- Front and side walls of a sprue picker's control box, on a swivelling head. 400 a year, in a moulding shop.
- Datum: pivot axis and head roof; x right, y back, z up.
- A 151 mm wide floor closes the bottom. A cover closes top and back (y 105), with 30 mm inside radius between them and M4 screws at x ±45, y 3, z 235.
- Front wall: circuit board on M3 at x −63, 0, 63 and z 90, 160; power supply on M3 at x −52.5, 2.5, z 196; 12 mm fuse holder at x 54, z 178.
- Left wall (y, z): M4 for valves weighing 1 kg at (56, 97), (56, 203), (71, 33), (93, 53); M16 glands at (14, 66), (38, 32); M12 gland at (44, 70).
- Right wall: M4 at (23, 203), (59, 203); M16 gland at (81, 98).
- A moving cylinder sweeps the space in front of y −43. Behind it, the head's M12 swing-setting pin reaches back to y −11, with its axis at z 34 to 49 and anywhere across the front wall.

The box has to carry valves outside and electronics inside, and still open fully for repair. I make front and sides one U of 1.5 mm DC01 sheet, laser-cut and bent, so every hole is cut in the flat and no seam runs between the walls. The open back lets board and power supply go straight in.

The U is 154 mm wide outside, which leaves 151 mm between the walls for the floor. The front stands at y −8, 35 mm clear of the swept space. The swing-setting pin comes closer, to 3 mm, so the front can't move forward and nothing may stick out of it at the pin's height.

A third bend turns an 18 mm flange back from the front wall at the top. It takes the cover's two front screws. The flange is 140 mm wide, shorter than the front, and the corners are relieved, so its bend doesn't run into the side bends.

The side walls' upper rear corners have the cover's 30 mm radius. M4 holes are 5.4 mm for clinch nuts, because 1.5 mm of sheet holds only two turns of thread. The long rear edges are broken by 0.3 mm where hands reach in.

The part in build123d (millimetres):

```python
"""Box shell."""

import math
from build123d import *

UP = (0, 0, 1)
RIGHT = (1, 0, 0)
BACK = (0, 1, 0)
CUT = Mode.SUBTRACT
CLEAR = {3: 3.4, 4: 4.5, 5: 5.5, 6: 6.6, 8: 9, 10: 11}
EDGE_BREAK = 0.3  # on cut edges that a hand meets


def about(x, y, r=0):
    """The corners of a rectangle, each with its radius."""
    return [(x[0], y[0], r), (x[1], y[0], r), (x[1], y[1], r), (x[0], y[1], r)]


SHEET, BEND_R = 1.5, 1.5
BOX_HALF, BOX_FRONT, BOX_REAR, BOX_LOW, BOX_H, BOX_R, BOX_LOW_R = 77, -8, 105, 4, 235, 30, 25
BOX_FLANGE, BOX_FLANGE_HALF, BOX_RELIEF = 18, 70, 2
COVER_TOP_SCREWS = [(x, BOX_FRONT + 11) for x in (-45, 45)]
BOARD_W = 136
BOARD_H = 80
BOARD_Z = 125
BOARD_HOLES = [(x, y) for x in (-BOARD_W / 2 + 5, 0, BOARD_W / 2 - 5) for y in (-BOARD_H / 2 + 5, BOARD_H / 2 - 5)]
SUPPLY_AT, SUPPLY_PITCH = (-25, 196), 55
FUSE_AT, FUSE_HOLE = (54, 178), 12.3
MANIFOLD_AT = (56, 150)
MANIFOLD_PITCH = 106
SLOW_VALVE_AT, SLOW_VALVE_PITCH = (41, 203), 36
DUMP_AT = (82, 43)
DUMP_HOLES = [(-11, 10), (11, -10)]
MAINS_GLAND_AT, SIGNAL_GLANDS_AT, VALVE_GLAND_AT = (81, 98), [(14, 66), (38, 32)], (44, 70)
CLINCH_HOLE, STANDOFF_HOLE, SMALL_GLAND_HOLE, LARGE_GLAND_HOLE = 5.4, 4.2, 12.3, 16.3
FRONT_HOLES = [*[(-x, BOARD_Z + z, STANDOFF_HOLE) for x, z in BOARD_HOLES], *[(SUPPLY_AT[0] + side * SUPPLY_PITCH / 2, SUPPLY_AT[1], CLEAR[3]) for side in (-1, 1)], (*FUSE_AT, FUSE_HOLE)]
MANIFOLD_SCREWS = [(MANIFOLD_AT[0], MANIFOLD_AT[1] + side * MANIFOLD_PITCH / 2) for side in (-1, 1)]
SLOW_VALVE_SCREWS = [(SLOW_VALVE_AT[0] + side * SLOW_VALVE_PITCH / 2, SLOW_VALVE_AT[1]) for side in (-1, 1)]
DUMP_SCREWS = [(DUMP_AT[0] + u, DUMP_AT[1] - v) for u, v in DUMP_HOLES]
LEFT_HOLES = [*[(y, z, CLINCH_HOLE) for y, z in MANIFOLD_SCREWS + DUMP_SCREWS], *[(y, z, LARGE_GLAND_HOLE) for y, z in SIGNAL_GLANDS_AT], (*VALVE_GLAND_AT, SMALL_GLAND_HOLE)]
RIGHT_HOLES = [*[(y, z, CLINCH_HOLE) for y, z in SLOW_VALVE_SCREWS], (*MAINS_GLAND_AT, LARGE_GLAND_HOLE)]
PLANES = {"x": Plane.YZ, "y": Plane.XZ, "z": Plane.XY}


def corners(outline):
    """For each corner of an outline: where its round starts, its middle, and where it ends."""
    for before, here, after in zip(outline[-1:] + outline[:-1], outline, outline[1:] + outline[:1]):
        p, r = Vector(here[:2]), here[2] if len(here) > 2 else 0
        a, b = (Vector(before[:2]) - p).normalized(), (Vector(after[:2]) - p).normalized()
        half = math.acos(max(-1, a.dot(b))) / 2
        yield (p + a * (r / math.tan(half)), p + (a + b).normalized() * (r / math.sin(half) - r), p + b * (r / math.tan(half))) if r else (p, None, p)


def profile(outline):
    """A face from corners (u, v, radius)."""
    rounds, edges = list(corners(outline)), []
    for (start, middle, end), (onward, _, _) in zip(rounds, rounds[1:] + rounds[:1]):
        if middle is not None:
            edges.append(Edge.make_three_point_arc(start, middle, end))
        if (onward - end).length > 1e-6:
            edges.append(Edge.make_line(end, onward))
    return Face(Wire(edges))


def level(axis, at):
    return PLANES[axis].offset(-at if axis == "y" else at)


def prism(outline, axis, start, end, mode=Mode.ADD):
    """Extrudes an outline along an axis; it lies in the two other axes, in the order x, y, z."""
    face = profile(outline) if isinstance(outline, list) else outline
    extrude(level(axis, start) * face, end - start, dir={"x": RIGHT, "y": BACK, "z": UP}[axis], mode=mode)


def pierce(holes, axis, start, end):
    """Round holes (u, v, diameter) through a wall."""
    for u, v, d in holes:
        prism(Face(Wire.make_circle(d / 2, Plane((u, v, 0)))), axis, start, end, CUT)


def folded(path, thickness, radius):
    """The section of a sheet whose outer side follows a path; its thickness lies to the left."""
    outer, inner = [], []
    for k, p in enumerate(map(Vector, path)):
        a = (p - Vector(path[k - 1])).normalized() if k else (Vector(path[1]) - p).normalized()
        b = (Vector(path[k + 1]) - p).normalized() if k + 1 < len(path) else a
        q, turn = p + Vector(-a.Y - b.Y, a.X + b.X) * (thickness / (1 + a.dot(b))), a.cross(b).Z
        outer.append((p.X, p.Y, abs(turn) > 0.1 and radius + thickness * (turn > 0)))
        inner.append((q.X, q.Y, abs(turn) > 0.1 and radius + thickness * (turn < 0)))
    return outer + inner[::-1]


BOX_CORNER = BEND_R + SHEET
BOX_WALL_TOP = BOX_H - BOX_CORNER  # the flange's bend begins here

with BuildPart() as shell:
    prism(folded([(-BOX_HALF, BOX_REAR), (-BOX_HALF, BOX_FRONT), (BOX_HALF, BOX_FRONT), (BOX_HALF, BOX_REAR)], SHEET, BEND_R), "z", BOX_LOW, BOX_H)
    prism([(BOX_FRONT, BOX_LOW), (BOX_REAR, BOX_LOW, BOX_LOW_R), (BOX_REAR, BOX_H, BOX_R), (BOX_FRONT, BOX_H)], "x", -BOX_HALF, BOX_HALF, Mode.INTERSECT)
    chamfer(shell.edges().filter_by(Axis.Z).group_by(Axis.Y)[-1], EDGE_BREAK)  # it runs on round the rim, inside and outside
    prism(about((-BOX_HALF, BOX_HALF), (BOX_FRONT, BOX_FRONT + BOX_CORNER)), "z", BOX_WALL_TOP - BOX_RELIEF, BOX_H, CUT)  # bend relief
    prism(folded([(BOX_FRONT + BOX_FLANGE, BOX_H), (BOX_FRONT, BOX_H), (BOX_FRONT, BOX_WALL_TOP - BOX_RELIEF)], SHEET, BEND_R), "x", -BOX_FLANGE_HALF, BOX_FLANGE_HALF)
    pierce(FRONT_HOLES, "y", BOX_FRONT, BOX_FRONT + SHEET)
    pierce(LEFT_HOLES, "x", -BOX_HALF, -BOX_HALF + SHEET)
    pierce(RIGHT_HOLES, "x", BOX_HALF - SHEET, BOX_HALF)
    pierce([(x, y, CLINCH_HOLE) for x, y in COVER_TOP_SCREWS], "z", BOX_H - SHEET, BOX_H)

result = shell.part
```
